This is the housing of a toy car's gearmotor; 80,000 a year, the same part left and right.

Origin on the output axis, z towards the wheel. The car's frame lies flat on y = 8 or y = -8. Its two 4.76 mm snap pins enter 8 mm deep at x -11 and 21, z 5.2; their lips open to 5.2 mm beyond 7 mm, and their 6 mm collars sink 0.7 into the side face. Standard brick studs (4.8 x 1.7, 8 mm pitch) should fit its ends.

Inside: a round motor, 10 mm across with two flats 8 apart in x, 12 long, at x 11.7, front face at z 1.5, its front edge rounded 0.6, with a 4 mm boss. A turning 1.5 mm steel shaft at x 0 stands on z -1.2; a fixed 1 mm spindle at x 6.6 stands on z 0. Their gears start at z 4.3 and 3.0, with radii up to 5.5 and 5.2. Removable covers close it at z 9.6 and -10.5. The front one also holds the front ends: the shaft's output gear turns in it on an 8.7 mm journal at z 12.2 to 14.6, and the spindle sits in it from z 12.2 to 14.

The wheel puts 1.9 N on the shaft at z 29.7, takes up to 0.9 N sideways at its tread, 32.5 mm off the axis, and is pushed on by hand.

One ABS moulding locates the motor and the rear ends of shaft and spindle. The front cover holds both front ends, so if it shifts on its pegs it moves the two together, and the gear centres hardly depend on assembly. A 1 mm deck splits the case: motor behind, gears in front. The motor's boss sits in a 4 mm hole in the deck, which sets the first mesh.

The shaft turns in a 1.55 mm blind bore, 5.5 deep. Its floor takes the push of fitting a wheel, and a rib behind carries that push to the walls. The spindle's bore is 0.01 tight.

The case is 24.2 x 16 with 1.15 mm walls, which clears the largest gear by about 0.4. Ears take the overall length to 39.8. They have pin holes in both side faces, so one part serves left and right, and a window between the holes gives the lips room. Studs stand on the ears' fronts, sockets lie behind.

Corner posts take two screws and two pegs for each cover. The mould opens along z, with four slides for the pin holes. Inner corners have a 0.6 radius.

CAD program (CadQuery, mm):

```python
"""Motor body."""

import math
import cadquery as cq

DRAFT = 0.6
TAPER = math.tan(math.radians(DRAFT))
SIDES = (-1, 1)
GRID, HALF = 8, 4
HOLE_D, CBORE_D, CBORE_H, LEAD_IN = 4.8, 6.2, 0.8, 0.25
STUD_D, STUD_H, BRICK_H = 4.8, 1.7, 9.6
FRAME_X = 2 * GRID
FRAME_PITCH = 6 * GRID
LIP_D = 5.2
LIP_ROOM = LIP_D + 0.3  # a window for the lip, where a hole has no counterbore
GRIP = GRID - CBORE_H - 0.2  # how deep the pin's lip starts, at the window's edge
WHEEL_X = 53
CASE_L, CASE_W, CASE_H, CASE_WALL, CASE_R = 24.2, 16, BRICK_H, 1.15, 0.8
CASE_X = WHEEL_X - FRAME_PITCH  # the case's middle
EAR_HOLE_Z = 5.2  # the ears' pin holes clear the stud sockets by a wall
STEP_H = 1.2
DECK_Z, DECK_T, INSIDE_R = 1.5, 1, 0.6
POST_X = 10.2
POST_Y = 6.2
POST_D = 3.3
PEG_D = 1.2
PEG_H = 1.5
CASE_SCREW_D, CASE_SCREW_L = 1.4, 5
SPINDLE_X, MOTOR_X = 6.6, 11.7
MESHES = [(0.25, 9, 32, MOTOR_X - SPINDLE_X, 3, 0.8), (0.3, 9, 35, SPINDLE_X, 4.3, 1), (0.3, 11, 33, SPINDLE_X, 5.8, 1.7), (0.35, 9, 29, SPINDLE_X, 8, 4)]
GEAR_Z = [mesh[4] for mesh in MESHES]
BORE_PLAY = 0.05
SPINDLE_D = 1
SPINDLE_GRIP = 0.01
PIVOT_D = 1.5
PIVOT_Z = -1.2
PIVOT_BOSS_D = 3.4
CAN_FLATS = 8
CAN_L = 12
CAN_BOSS_D = 4
RIM_Z = {1: CASE_H, -1: DECK_Z - CAN_L}  # the body's rims, under the cover and under the lid


def turned(points, plane="XZ"):
    """A profile of (radius, height) points, revolved about the plane's upright axis."""
    return cq.Workplane(plane).polyline(points).close().revolve(360, (0, 0, 0), (0, 1, 0))


def rounded(length, width, r):
    """A rectangle with round corners."""
    return cq.Sketch().rect(length, width).vertices().fillet(r)


def drafted(outline, start, end, x=0, y=0):
    """The outline, extruded from z = start to z = end and narrowing by the mould's draft."""
    plane = cq.Plane(origin=(x, y, start), xDir=(1, 0, 0), normal=(0, 0, math.copysign(1, end - start)))
    return cq.Workplane(plane).placeSketch(outline).extrude(abs(end - start), taper=DRAFT)


def blind_hole(d, depth, lead_in):
    """The room of a hole with its floor on z = 0 and a chamfer at its mouth."""
    return turned([(0, 0), (d / 2, 0), (d / 2, depth - lead_in), (d / 2 + lead_in, depth), (0, depth)])


def hole_outline(waist):
    """A pin hole from its narrowest place, at waist, out to its counterbore at HALF."""
    neck = HALF - CBORE_H
    return [(HOLE_D / 2, waist), (HOLE_D / 2 + (neck - LEAD_IN - waist) * TAPER, neck - LEAD_IN), (HOLE_D / 2 + 0.12, neck),
            (CBORE_D / 2, neck), (CBORE_D / 2 + CBORE_H * TAPER, HALF), (0, HALF)]


def side_hole():
    """A pin hole that one slide forms from +y; a groove or window takes the place of its far counterbore."""
    return turned([(0, 0.4 - HALF), *hole_outline(0.4 - HALF)], "XY")


SCREW_POSTS = [(CASE_X + s * POST_X, s * POST_Y) for s in SIDES]
PEG_POSTS = [(x, -y) for x, y in SCREW_POSTS]
EARS = [(CASE_X + s * FRAME_X, 0) for s in SIDES]


def case_room(rim, floor):
    """The room between the walls and the four corner posts."""
    room = drafted(cq.Sketch().rect(CASE_L - 2 * CASE_WALL, CASE_W - 2 * CASE_WALL), rim, floor, CASE_X)
    # the posts are widest at the floor
    grow = abs(floor - rim) * TAPER
    post = rounded(POST_D + 2 + 2 * grow, POST_D + 2 + 2 * grow, POST_D / 2 + grow)
    for i in SIDES:
        for j in SIDES:
            room = room.cut(drafted(post, floor, rim, CASE_X + i * (POST_X + 1), j * (POST_Y + 1)))
    return room


def body_room(rim, floor, ribs=None):
    """The room from one of the body's rims to the deck, less those ribs, with its corners rounded."""
    room = case_room(rim, floor)
    if ribs is not None:
        room = room.cut(ribs)
    solid = room.solids().val()
    edges = [edge for edge in solid.Edges() if abs(edge.Center().z - rim) > 0.01 and is_ridge(solid, edge)]
    return room.newObject(edges).fillet(INSIDE_R)


def is_ridge(shape, edge):
    """Whether the shape has a sharp outside corner at that edge."""
    at = edge.positionAt(0.5)
    first, second = (face.normalAt(at) for face in shape.Faces() if any(edge.isSame(e) for e in face.Edges()))
    return first.dot(second) < 0.9 and not shape.isInside(at + (first - second) * 0.02)


def make_feet():
    """Rib against the motor's flat, the feet of spindle and output shaft, and a rib that bears the push of fitting a wheel."""
    start, end = DECK_Z, PIVOT_Z - 1
    flat_x = MOTOR_X - CAN_FLATS / 2 - 0.02
    boss_r = PIVOT_BOSS_D / 2 + 0.1
    height = start - end
    boss = cq.Solid.makeCone(boss_r, boss_r - height * TAPER, height, cq.Vector(0, 0, start), cq.Vector(0, 0, -1))
    return (
        drafted(cq.Sketch().rect(1.2, CASE_W - CASE_WALL), start, end, flat_x - 0.6)
        .union(drafted(rounded(2.6, 3, 0.5), start, end, flat_x - 1.3))
        .union(drafted(cq.Sketch().rect(CASE_L - 2 * CASE_X - CASE_WALL, 1.2), start, end))
        .union(cq.Workplane(obj=boss))
    )


def make_motor_body():
    body = drafted(rounded(CASE_L, CASE_W, CASE_R), 0, RIM_Z[-1], CASE_X)
    body = body.union(drafted(rounded(2 * FRAME_X + GRID - 0.2, CASE_W, 0.3), 0, BRICK_H, CASE_X))
    studs = [(x, s * GRID / 2) for x, _ in EARS for s in SIDES]
    body = body.union(cq.Workplane("XY", origin=(0, 0, BRICK_H)).pushPoints(studs).circle(STUD_D / 2).extrude(STUD_H))
    # groove between the ear's two bricks
    body = body.cut(cq.Workplane("XY", origin=(0, 0, BRICK_H)).pushPoints(EARS).rect(GRID, 0.6).extrude(-0.4))
    body = body.cut(cq.Workplane("XY", origin=(CASE_X, 0, 0)).rarray(2 * FRAME_X + GRID, 1, 2, 1).rect(0.7, 0.6).extrude(BRICK_H))
    # socket for two standard studs
    body = body.cut(cq.Workplane("XY").pushPoints(EARS).rect(STUD_D, GRID + STUD_D).extrude(STUD_H + 0.1))
    for x, _ in EARS:
        hole = side_hole().translate((x, HALF, EAR_HOLE_Z))
        body = body.cut(hole).cut(hole.mirror("XZ"))
    # room for the pins' lips
    for x, _ in EARS:
        body = body.cut(drafted(cq.Sketch().rect(LIP_ROOM, 2 * (GRID - GRIP)), 0, EAR_HOLE_Z + LIP_ROOM / 2, x))
    body = body.cut(body_room(RIM_Z[1], DECK_Z + DECK_T))
    body = body.cut(body_room(RIM_Z[-1], DECK_Z, make_feet()))
    # seats of the lowest gears
    for x, top, floor, bore in ((0, GEAR_Z[1], PIVOT_Z, PIVOT_D + BORE_PLAY), (SPINDLE_X, GEAR_Z[0], 0, SPINDLE_D - SPINDLE_GRIP)):
        body = body.union(cq.Workplane("XY", origin=(x, 0, DECK_Z)).circle(bore / 2 + 0.9).extrude(top - DECK_Z))
        body = body.cut(blind_hole(bore, top - floor, 0.15).translate((x, 0, floor)))
    # the can's boss sets the first mesh
    boss_hole = blind_hole(CAN_BOSS_D, DECK_T, 0.15).rotate((0, 0, 0), (1, 0, 0), 180)
    body = body.cut(boss_hole.translate((MOTOR_X, 0, DECK_Z + DECK_T)))
    for way in (1, -1):
        for x, y in SCREW_POSTS:
            screw = cq.Solid.makeCone(0.42 * CASE_SCREW_D, 0.38 * CASE_SCREW_D, CASE_SCREW_L - STEP_H + 0.6,
                                      cq.Vector(x, y, RIM_Z[way]), cq.Vector(0, 0, -way))
            body = body.cut(cq.Workplane(obj=screw))
        pegs = cq.Workplane("XY", origin=(0, 0, RIM_Z[way])).pushPoints(PEG_POSTS).circle(PEG_D / 2 + 0.08)
        body = body.cut(pegs.extrude(-way * (PEG_H + 0.5)))
    return body


result = make_motor_body()
```
